This part takes the torque from a reducer's hollow shaft and pushes a machine's rack. It wears, so a fitter must be able to pull it out of the shaft. Heights count from the hollow shaft's upper face.

The hollow shaft has a 28 H6 bore with a 3.2 mm chamfer at its mouth and a keyway 8 wide and 3.3 deep. At −111 a circlip sits in the bore; an M8 × 25 screw comes up through it from a washer below and reaches −92. The rack is module 2, 20°, straight and 25 mm wide, its middle at +50. A 63 mm disc is bolted on at +100 with an M10 × 20.

At peaks the torque is 148 N·m and the rack force 7,400 N, both reversing. No play is allowed in the drive. Dusty hall; 400 a year.

148 N·m and 7,400 N fix the pitch radius at 20 mm, so I cut 20 teeth. A profile shift of 0.25 thickens their roots and brings the tips to 45 mm. It also moves the rack's pitch line out to 20.5 mm from the axis. There the teeth, cut 0.08 mm thin, still leave 0.08 mm of play, which is not allowed: the rack must be set 0.11 mm closer, at 20.39 mm, and checked for binding over a full turn of the pinion.

The critical place is the shoulder, where the shank is 28 mm. The tooth force of 7,875 N at 50 mm bends it with 183 MPa. A 3 mm radius, which the bore's chamfer clears, holds the peak there to about 295. 16MnCr5, case-hardened and ground, should endure 450. The rack must stay on the inner part: past about 75 mm that limit is reached.

The keyway is cut 0.02 under 8 mm so that the key sits tight when the torque reverses. It starts 30 mm below the shoulder, away from the bending. The shank ends at −106, 5 mm short of the circlip, so the screw can draw the shoulder home. The blank is turned, then hobbed, and has tapped holes in both ends. Plain tapped holes would lack the 60° centres on which the teeth are hobbed and the shank is ground true to them, so their mouths are countersunk at 60° before hobbing, to 12 mm at the M8 and 15 mm at the M10. The cone takes 3.5 mm of the M8 thread and leaves the screw from the washer about 10 mm.

The model, in build123d:

```python
"""Pinion shaft. z = 0 is the shoulder on the hollow shaft."""

import functools
import math
from build123d import *

PITCH = {3: 0.5, 4: 0.7, 5: 0.8, 6: 1, 8: 1.25, 10: 1.5, 12: 1.5}  # ISO metric, coarse except for M12
DRILL_POINT = math.tan(math.radians(20))  # 140 degrees
HOLLOW_BORE = 28
PINION_KEY, PINION_KEY_Z = (8, 7, 50, 4, 3.3), -55  # DIN 6885, well below the bending at the shoulder
PINION_KEYWAY = (PINION_KEY[0] - 0.02, *PINION_KEY[1:])  # P9 in both shafts: the key is fitted tight, and has no play when the torque reverses
PINION_MODULE, PINION_TEETH, PINION_SHIFT, PINION_L, PINION_BACKLASH = 2, 20, 0.25, 100, 0.08
PINION_OD = PINION_MODULE * (PINION_TEETH + 2 + 2 * PINION_SHIFT)
SHANK_L, SHANK_D = 106, HOLLOW_BORE - 0.01  # h5
SHANK_FILLET = 3  # case-hardened and ground: 295 MPa in it at the peak force, where the steel endures 450
PINION_THREADS = (8, 18), (10, 20)  # size and depth in the shank and in the free end, which is plugged for carburising
PINION_CENTRES = 12, 15  # mouths of the 60 degree centres in these two holes, for hobbing and grinding
CENTRE_TIPS = [d / 2 / math.tan(math.radians(30)) for d in PINION_CENTRES]  # how deep their cones would meet the axis


def polar(r, angle):
    return r * math.cos(math.radians(angle)), r * math.sin(math.radians(angle))


def section(points):
    """Half the section of a round piece, from (diameter, z) corners; a third number chamfers that corner."""
    corners = []
    for before, (d, z, *cut), after in zip(points[-1:] + points[:-1], points, points[1:] + points[:1]):
        here = Vector(d / 2, z)
        corners += [here + (Vector(p[0] / 2, p[1]) - here).normalized() * cut[0] for p in (before, after)] if cut else [here]
    return [(p.X, p.Y) for p in corners]


def turned(points):
    """The sketch to revolve about z."""
    with BuildSketch(Plane.XZ) as sketch:
        Polygon(*section(points), align=None)
    return sketch.sketch


def drilled_depth(d, depth):
    return depth + 3 * PITCH[d]


@functools.cache
def tapped(d, depth):
    """A blind tapped hole below z = 0: thread at its major diameter, then the tap drill's run-on and point."""
    core, deep = round(d - PITCH[d] + 0.001, 1), drilled_depth(d, depth)
    with BuildPart() as hole:
        revolve(turned([(0, 0), (d, 0), (d, -depth), (core, -depth), (core, -deep), (0.3, -deep - (core - 0.3) / 2 * DRILL_POINT), (0, -deep - (core - 0.3) / 2 * DRILL_POINT)]), Axis.Z)
    return hole.part


def gear_outline(module, teeth, angle, tip_d, root_d, backlash):
    """Points of one involute flank after another, a tooth on +x."""
    r = module * teeth / 2
    base = r * math.cos(math.radians(angle))
    involute = lambda at: math.sqrt((at / base) ** 2 - 1) - math.acos(base / at) if at > base else 0
    half = lambda at: math.degrees((math.pi * module / 2 - backlash) / (2 * r) + involute(r) - involute(at))
    start = max(base, root_d / 2)
    radii = [start + (tip_d / 2 - start) * (k / 5) ** 1.5 for k in range(6)]
    return [[[polar(at, 360 * k / teeth + side * half(at)) for at in radii] for side in (-1, 1)] for k in range(teeth)]


def gear(module, teeth, angle, tip_d, root_d, backlash):
    flanks, edges = gear_outline(module, teeth, angle, tip_d, root_d, backlash), []
    foot = lambda p: Vector(p).normalized() * root_d / 2
    for k, (rising, falling) in enumerate(flanks):
        edges += [Edge.make_spline([Vector(p) for p in flank]) for flank in (rising, falling)]
        edges += [Edge.make_line(foot(p), p) for p in (rising[0], falling[0]) if Vector(p).length > root_d / 2 + 0.01]
        edges.append(Edge.make_three_point_arc(rising[-1], polar(tip_d / 2, 360 * k / teeth), falling[-1]))
        edges.append(Edge.make_three_point_arc(foot(falling[0]), polar(root_d / 2, 360 * (k + 0.5) / teeth), foot(flanks[(k + 1) % teeth][0][0])))
    return Face(Wire.combine(edges, 1e-4)[0])


def keyway(key, d, z, side=1):
    """A closed keyway on the side +x or -x of a shaft."""
    with BuildPart() as way:
        with BuildSketch(Plane((side * (d / 2 - key[3]), 0, z), x_dir=(0, 0, 1), z_dir=(side, 0, 0))):
            SlotOverall(key[2], key[0])
        extrude(amount=key[1])
    return way.part


PINION_PROFILE = [(SHANK_D, -SHANK_L, 1), (SHANK_D, 0), (PINION_OD, 0, 1), (PINION_OD, PINION_L, 1)]

with BuildPart() as pinion:
    revolve(turned([(0, CENTRE_TIPS[0] - SHANK_L), (PINION_CENTRES[0], -SHANK_L), *PINION_PROFILE, (PINION_CENTRES[1], PINION_L), (0, PINION_L - CENTRE_TIPS[1])]), Axis.Z)
    fillet(pinion.edges().filter_by(GeomType.CIRCLE).filter_by_position(Axis.Z, -0.1, 0.1).sort_by(SortBy.RADIUS)[0], SHANK_FILLET)
    with BuildSketch():
        Circle(PINION_OD)
        add(gear(PINION_MODULE, PINION_TEETH, 20, PINION_OD + 0.2, PINION_OD - 4.5 * PINION_MODULE, PINION_BACKLASH - 2 * PINION_SHIFT * PINION_MODULE * math.tan(math.radians(20))), mode=Mode.SUBTRACT)
    extrude(amount=PINION_L, mode=Mode.SUBTRACT)
    add(keyway(PINION_KEYWAY, HOLLOW_BORE, PINION_KEY_Z), mode=Mode.SUBTRACT)
    add(Pos(0, 0, PINION_L) * tapped(*PINION_THREADS[1]), mode=Mode.SUBTRACT)
    add(Pos(0, 0, -SHANK_L) * Rot(180, 0, 0) * tapped(*PINION_THREADS[0]), mode=Mode.SUBTRACT)

result = pinion.part
```
